Photocells and reflectors on a pallet lift hang from a framework of 14 mm round rods. This part grips one rod and fixes it to a frame, or to a second holder so that the rod can be swivelled.

- Rod axis 10 mm from the frame's face and parallel to it.
- The frame has two M5 threads, 17 mm to one side of the rod axis and 18 mm apart along it.
- Back to back, two holders turn about a single M5 screw until it is tightened.
- The rod must slide and turn for adjustment, then stay put with one hex key.
- Load: up to 2 kg of rods and sensors, with the jolts of a starting lift.
- Dry hall, visible position.
- 880 a year.

One block serves both uses if its two faces are parallel and its screws cross the rod at right angles. It is sawn 36 mm long from 20 x 40 bright aluminium bar, so only holes remain to be made. Anodising protects it without a thick coat in the bore.

The 14.1 mm bore runs the full 36 mm, which keeps the rod from tilting, and lies in the middle of the 20 mm thickness, 10 mm from the frame. About 3 mm of wall is left on each side.

Two 5.5 mm holes pass through the longer end, 17 mm from the bore and 18 apart, leaving 7 mm of metal beside the bore. For a swivel, one of them takes a long M5 screw through both blocks. An M6 set screw from the short end presses on the rod; loosening it frees both sliding and turning.

CAD program (OpenSCAD, mm):

```openscad
// Rod holder.

$fn = 96;

ROD_D = 14;
HOLDER_T = 20;
HOLDER_SCREWS = [[-17, -9], [-17, 9]];  // y and z
HOLDER_Y = [-25, 15];
HOLDER_H = 36;
eps = 0.1;

// the rod stands along z, the frame lies behind it
module holder() {
    difference() {
        translate([-HOLDER_T / 2, HOLDER_Y[0], -HOLDER_H / 2])
            cube([HOLDER_T, HOLDER_Y[1] - HOLDER_Y[0], HOLDER_H]);

        // rod
        cylinder(d = ROD_D + 0.1, h = HOLDER_H + 2 * eps, center = true);

        // frame screws
        for (p = HOLDER_SCREWS)
            translate([0, p[0], p[1]])
                rotate([0, 90, 0])
                    cylinder(d = 5.5, h = HOLDER_T + 2 * eps, center = true);

        // cross hole from the front face into the rod's bore
        rotate([-90, 0, 0])
            cylinder(d = 6, h = HOLDER_Y[1] + eps);
    }
}

holder();
```
